Behind the torso of a stud-block toy robot sits a block that ties the two legs together and carries the tail.

Datum: centre of its underside; x across the robot, -y to the rear, z up. All studs are 10 mm across, 4 mm high and hollow, at 16 mm pitch.

1. Each leg offers one stud, at x = ±24 mm, y = 0.
2. Mudguard plates land at z = 32 mm on studs at x = ±24 mm.
3. A tail plate lands at z = 24 mm on studs at x = ±8 mm; its sides lie at x = ±15.9 mm.
4. A cover tile hangs on two rearward studs at x = ±8 mm, z = 8 mm.
5. The torso's flat back stands at y = +8.1 mm.
6. Up to 70 N can press down through it.

A child joins and parts all of these by hand. Yearly need: 100,000.

Two levels of studs, and two more pointing backward, call for one moulding shaped like a saddle. It is ABS, 63.8 x 15.8 mm in plan, 24 mm high in the middle and 32 mm at the ends.

The raised ends are round posts, 15.4 mm across at their foot. They leave 0.4 mm beside the tail plate, so it drops in without rubbing. The posts are hollow with walls of about 1.5 mm. One post has some 69 mm² of section, so even the full 70 N on it gives only 1 MPa.

Underneath, ribs on the long walls grip the legs' studs with 0.07 mm interference. There are sockets at all four places, so the block also fits a full row of studs.

The rearward studs lie across the mould's draw, so one slide forms both. The side against the torso is hidden and takes the gate.

The part in build123d (millimetres):

```python
"""Back block."""

import math
from functools import cache
from build123d import *

PITCH = 16
BRICK = 16  # height of a brick
PLATE = 8  # height of a plate
GAP = 0.2  # between neighbouring blocks
CORNER = (PITCH - GAP) / 2
WALL = 1.5
EDGE = 0.6  # radius of touchable edges
DRAFT = 0.5
LEAN = math.tan(math.radians(DRAFT))
STUD_D, STUD_H, STUD_BORE, STUD_EDGE = 10, 4, 8, 0.3
TIGHT = 0.07  # interference on a stud's diameter; the moulds hold gripping faces to 0.02
EASE = 0.02  # play on a stud's diameter at the tubes and in a block's round ends, which are too stiff to press
GRIP = (STUD_D - TIGHT) / 2
GUIDE = (STUD_D + EASE) / 2
RIB = 1.1  # ribs, webs and tubes under a block
LEAD_IN = 0.3
LAND, STUD_TAPER = 2.8, 0.05  # so far up, studs and what grips them are straight; then they narrow
SIDE = 1.5 * PITCH  # outer column of studs
TORSO_LOW = BRICK + PLATE
TORSO_HIGH = 2 * BRICK
FACE_STUD_Z = 8  # axis of the rearward studs, over the block's underside
UP = (Align.CENTER, Align.CENTER, Align.MIN)
DOWN = (Align.CENTER, Align.CENTER, Align.MAX)


def cells(nx, ny):
    return [((i - (nx - 1) / 2) * PITCH, (j - (ny - 1) / 2) * PITCH) for i in range(nx) for j in range(ny)]


def outline(nx, ny, inset=0):
    """The plan of a block of nx by ny studs."""
    w, d = (n * PITCH - GAP - 2 * inset for n in (nx, ny))
    with BuildSketch() as plan:
        if nx == ny == 1:
            Circle(w / 2)
        elif min(nx, ny) == 1:
            SlotOverall(max(w, d), min(w, d), rotation=0 if nx > ny else 90)
        else:
            RectangleRounded(w, d, CORNER - inset)
    return plan.sketch


@cache
def prism(nx, ny, height, inset=0, edge=0, taper=DRAFT):
    """A block's plan drawn up with draft: its outside or, inset, its room."""
    with BuildPart() as body:
        extrude(outline(nx, ny, inset), height, taper=taper)
        if edge:
            fillet(body.edges().group_by(Axis.Z)[-1], edge)
    return body.part


@cache
def stud():
    with BuildPart() as tube:
        Cylinder(STUD_D / 2, LAND, align=UP)
        with Locations((0, 0, LAND)):
            Cone(STUD_D / 2, STUD_D / 2 - STUD_TAPER, STUD_H - LAND, align=UP)
        fillet(tube.edges().group_by(Axis.Z)[-1], STUD_EDGE)
        Cone(STUD_BORE / 2 - 2 * STUD_H * LEAN, STUD_BORE / 2, STUD_H, align=UP, mode=Mode.SUBTRACT)
    return tube.part


@cache
def grip_rib(depth, grip=GRIP):
    """A rib from the wall to a stud at the origin, hollowed to bear on its whole width: a lead-in, a straight land, then draft."""
    with BuildPart() as rib:
        add(web(grip - GAP, CORNER, 0, depth))
        with BuildSketch(Plane.YZ):
            Polygon((0, 0), (grip + LEAD_IN, 0), (grip, LEAD_IN), (grip, LAND), (grip - (depth - LAND) * LEAN, depth), (0, depth), align=None)
        revolve(axis=Axis.Z, mode=Mode.SUBTRACT)
    return rib.part


@cache
def grip_tube(outer, inner, depth):
    """A tube that guides studs outside or grips one in its bore, at its stated size halfway up their land."""
    flank = [(-LEAD_IN / 3, 0), *[((z - LAND / 2) * LEAN, z) for z in (LEAD_IN, depth)]]
    with BuildPart() as tube:
        with BuildSketch(Plane.XZ):
            Polygon(*[(outer + r, z) for r, z in flank], *[(inner - r, z) for r, z in reversed(flank)], align=None)
        revolve(axis=Axis.Z)
    return tube.part


@cache
def web(start, end, low, high):
    """A thin rib along x that thickens upward."""
    with BuildPart() as rib:
        for z in (low, high):
            with BuildSketch(Plane.XY.offset(z)):
                with Locations(((start + end) / 2, 0)):
                    Rectangle(end - start + 2 * (z - low) * LEAN, RIB + 2 * (z - low) * LEAN)
        loft(ruled=True)
    return rib.part


def socketed(room, places, tubes=True):
    """The room under a block, less what holds a stud at each place: ribs on the walls grip it, and the ribs in round ends and the tubes between the studs guide it."""
    depth, half = room.bounding_box().max.Z + 1, PITCH / 2
    ways = {0: (PITCH, 0), 90: (0, PITCH), 180: (-PITCH, 0), 270: (0, -PITCH)}
    ribs = {GRIP: [], GUIDE: []}
    for x, y in places:
        walls = [turn for turn, (dx, dy) in ways.items() if (x + dx, y + dy) not in places]
        ends = (0, 180) if {90, 270} <= set(walls) else (90, 270) if {0, 180} <= set(walls) else ()
        for turn in walls:
            ribs[GUIDE if turn in ends else GRIP].append(Location((x, y, 0), (0, 0, turn)))
    fours = [(x + half, y + half) for x, y in places if {(x + PITCH, y), (x, y + PITCH), (x + PITCH, y + PITCH)} <= set(places)]
    pairs = [Location((x + dx / 2, y + dy / 2, 0), (0, 0, turn + 90)) for x, y in places for turn, (dx, dy) in ways.items() if turn < 180 and (x + dx, y + dy) in places]
    with BuildPart() as under:
        add(room)
        for radius, spots in ribs.items():
            if spots:
                with Locations(spots):
                    add(grip_rib(depth, radius), mode=Mode.SUBTRACT)
        if fours and tubes:
            with Locations(fours):
                add(grip_tube(half * math.sqrt(2) - GUIDE, GRIP, depth), mode=Mode.SUBTRACT)
        elif pairs and tubes:
            with Locations(pairs):
                add(grip_tube(half - GUIDE, half - GUIDE - RIB, depth), mode=Mode.SUBTRACT)
                add(web(half - GUIDE - RIB / 2, CORNER, RIB, depth), mode=Mode.SUBTRACT)
    return under.part


def saddle(rows):
    """A block four studs wide whose ends stand a plate higher than its middle, with two studs on its -y face."""
    rise, ceiling = TORSO_HIGH - TORSO_LOW, TORSO_LOW - WALL
    with BuildPart() as room:
        add(prism(4, rows, ceiling, WALL))
        with Locations((0, 0, ceiling)), PolarLocations(-SIDE, 2):
            add(prism(1, rows, rise, WALL + ceiling * LEAN + GAP / 2))
    face = Plane.XZ.offset((rows * PITCH - GAP) / 2)
    with BuildPart() as piece:
        add(prism(4, rows, TORSO_LOW))
        with Locations((0, 0, TORSO_LOW)), PolarLocations(-SIDE, 2):
            add(prism(1, rows, rise, TORSO_LOW * LEAN, EDGE, 2 * DRAFT))
        with Locations([(x, y, TORSO_HIGH if abs(x) > PITCH else TORSO_LOW) for x, y in cells(4, rows)]):
            add(stud())
        with Locations([face.location * Location((x, FACE_STUD_Z)) for x, _ in cells(2, 1)]):
            Cylinder(STUD_D / 2, WALL / 2, align=DOWN)
            add(stud())
        add(socketed(room.part, cells(4, rows)), mode=Mode.SUBTRACT)
    return piece.part


@cache
def make_back_block():
    """The torso's section one row deep."""
    return saddle(1)


result = make_back_block()
```
